Please design the fixed half of a door hinge for a painted steel switch box. Two are used per box, 100 mm apart, so 6,000 a year.

The datum is the outer face of the box's end wall. The hinge pin is 5 mm in diameter, vertical, with its axis 5.15 mm out from that face. The door's own half is curled from its 1.5 mm sheet, which hangs 1 mm clear of the wall, round the same pin; each curl is 19.6 mm long and sits directly above or below yours. The wall behind the pin is flat and free for 40 mm towards the back of the box. The worst load is a fitter leaning on the open door: 100 N at 300 mm from the pin, which puts 300 N on each fixed half, along the wall, or straight off it when the door is folded right back.

The pin's axis is 5.15 mm off the wall and the bore needs 5.3 mm, a radius of 2.65 mm. That leaves 2.5 mm for metal, so strip of that thickness lies flat on the wall with no packing or joggle. It equals the door's 1.5 mm sheet plus its 1 mm gap, which is why both halves share one axis.

The leaf is DC01, soft enough to curl and easy to weld to the box. It is stamped and curled three quarters of a turn, with a 26 mm tail for the weld. Its length is 19.6 mm, to match the door's curls.

The 300 N load acts 3.9 mm from the tail's middle. With a section modulus of 19.6 × 2.5² / 6 = 20.4 mm³, bending is 300 × 3.9 / 20.4 = 57 MPa, well within mild steel. A pull straight off the wall bends the curl by the same lever, and the tail by the distance from the pin's axis to the nearest weld. So weld the tail along both sides, from 6 mm behind the axis, clear of the door's curls, to its end: 300 × 6 / 20.4 = 88 MPa, below the 140 MPa at which DC01 may start to yield. A single spot at mid-tail, 13 mm back, would give 191 MPa.

The part in build123d (millimetres):

```python
"""Hinge leaf.

The origin is on the pin's axis, at the middle of the leaf's length.
The wall's outer face lies at x = -5.15; y points to the back of the box.
"""

from build123d import *

SHEET = 1.5
PLAY = 0.2
DOOR_GAP = 1
HINGE_T = SHEET + DOOR_GAP
HINGE_R = 2.65
KNUCKLE = 20


def patch(x0, x1, y0, y1, radius=0, mode=Mode.ADD):
    """A rectangle between its edges."""
    with Locations(((x0 + x1) / 2, (y0 + y1) / 2)):
        if radius:
            RectangleRounded(x1 - x0, y1 - y0, radius, mode=mode)
        else:
            Rectangle(x1 - x0, y1 - y0, mode=mode)


thickness = HINGE_T
tail = 26

outer = HINGE_R + thickness
with BuildPart() as part:
    with BuildSketch():
        Circle(outer)
        Circle(HINGE_R, mode=Mode.SUBTRACT)
        patch(-outer, 0, *sorted((0, tail)), mode=Mode.SUBTRACT)
        patch(-outer, -HINGE_R, *sorted((0, tail)))
    extrude(amount=KNUCKLE / 2 - PLAY, both=True)

result = part.part
```
